Each robot's two lift-out water tanks plug into three ports in the floor of a plastic tub. One seal is wanted for all three; 4,500 a year.

Let z = 0 be the floor's upper face. The floor is 2.5 mm thick with a 38 mm hole; at two of the ports the flat round the hole is only 48.5 mm across. From above comes a tank's spigot, 32 mm outside, down to z = -10.5; the tank's underside then stands at z = 2.5. From below a fitting of the same diameter is pushed in for good, up to z = -12. At two ports the fitting hangs from the sleeve, and an ear clamp 7 mm wide closes round both, from z = -22 to -15; at the third it belongs to a fan that stands on its own mounts.

The joint carries water under 0.25 m of head, or air at 0.06 bar of suction. Spilled water in the tub must not leak past. The tank is set in blind, several times a day, by untrained hands. As its spigots arrive, the tub still leaves it about 4 mm of play each way. Detergent is always present.

One rubber sleeve can grip both spigots. Its bore is 31.2 mm, so each 32 mm spigot stretches it by 2.5 %, enough to seal these low pressures while the tank still pulls out by hand. The sleeve is 24 mm long: 7.5 mm grips the tank's spigot from above, 12 mm the fitting from below. Where a fitting hangs, the clamp holds it: a grip that lets a tank go by hand would let a tugged hose go too.

For blind fitting, the mouth opens to 40 mm at the top, a funnel that runs down to z = -1. The tub lets a tank come down 4 mm off each way, or 5.7 mm on the skew; a mouth of 36.2 mm would catch a spigot only 2.1 mm off centre, and beyond that it would land on the flange. The wider mouth alone catches 4 mm, so the tanks' designer is asked for a 2 mm chamfer on the spigots' ends. Together these catch 6 mm, and still leave 7.5 mm of spigot to grip. A flange 48 mm across and 2 mm thick lies on the floor, keeps the sleeve from being pushed through, and gives a face to glue against spills. It stays 0.5 mm under the tank, so the tank never stands on it.

The sleeve's outside is 38 mm, to fill the hole. There it can't stretch, so the tank's spigot squeezes its 3.4 mm wall to 3 mm, by 12 %. With a modulus of about 3 MPa that presses with some 54 N on the 150 mm² of spigot that lie in the hole below the funnel; wet, at a friction of 0.3, it adds about 16 N to the pull at each port, which a hand can manage and the glue must hold. The rubber is thinnest where the funnel passes the hole's edge, 1.1 mm, and there this pull makes less than 0.2 MPa. EPDM bears detergent and repeated stretching. It is pressed in a shut mould that parts under the flange, away from the sealing bore.

The model, in CadQuery:

```python
"""Port seal. Stretches by 2.5 % over two spigots of 32: a tank's from above, with a lead-in, and a fitting's from below."""

import cadquery as cq

PIPE_D = 32
SEAL_L = 24
SEAL_D = 38

bore, thick, mouth = PIPE_D / 2 - 0.4, 2, 20  # the mouth catches a spigot with a 2 mm chamfer 6 off centre
seal = (
    cq.Workplane("XZ")
    .polyline([
        (mouth, thick), (24, thick), (24, 0), (SEAL_D / 2, 0),
        (SEAL_D / 2, -SEAL_L), (bore, -SEAL_L), (bore, -1),
    ])
    .close()
    .revolve(360, (0, 0, 0), (0, 1, 0))
)

result = seal
```
